Nine small spacers per machine hold its plastic covers on magnets, so that the covers come off by hand. That makes 2,700 a year.

Each spacer bridges the gap between a steel frame and the inside of a 3 mm ABS cover. The gap is 12 mm. On the frame's side sits a ring magnet, 20 mm in diameter and 3 mm thick, with a 3.4 mm hole. An M3 × 10 socket screw holds the magnet to the spacer; its head sticks out and drops into a hole in the frame, which locates the cover. The other end is bonded to the cover while that stands in place on the frame, with about 0.15 mm of glue.

The magnet pulls with 40 N each time a cover is taken off. Damp surroundings, indoors.

At 2,700 a year this should be the simplest piece possible: a slice of round bar with one thread. I saw it from 22 mm ABS rod and tap it M3 along its axis.

ABS matches the cover, so the two bond well and move together with temperature. The diameter is 1 mm larger than the magnet all round, which backs the brittle ring fully. It gives 380 mm² of glue, and 40 N then make only 0.1 MPa.

The length is 12 - 3 - 0.15 = 8.85 mm. Small errors from the saw go into the glue line, because the cover is bonded in its final place.

The screw passes 3 mm of magnet and reaches 7 mm into the block. That is fourteen turns, enough for plastic, and the tip stays almost 2 mm short of the cover. The thread may therefore run right through, and either end can face the magnet.

The model, in build123d:

```python
"""Cover block."""

from build123d import *

BASE = (Align.CENTER, Align.CENTER, Align.MIN)
UP = (0, 0, 1)
WALL = 3
BOND = 0.15
FRAME_X = 225
PANEL_X = 254
PANEL_T = 2.5
SCOOP_X = 240
BLOCK_D = 22
MAGNET_T = 3
BLOCK_H, PANEL_BLOCK_H = [x - BOND - FRAME_X - MAGNET_T for x in (SCOOP_X - WALL, PANEL_X - PANEL_T)]


def bore(d, points, way, depth, mode=Mode.SUBTRACT):
    """Round holes, or with Mode.ADD round bosses, from these points along that way."""
    add([Solid.make_cylinder(d / 2, depth, Plane(p, z_dir=way)) for p in points], mode=mode)


height = BLOCK_H

with BuildPart() as p:
    Cylinder(BLOCK_D / 2, height, align=BASE)
    bore(3, [(0, 0, 0)], UP, min(height, 12))

result = p.part
```
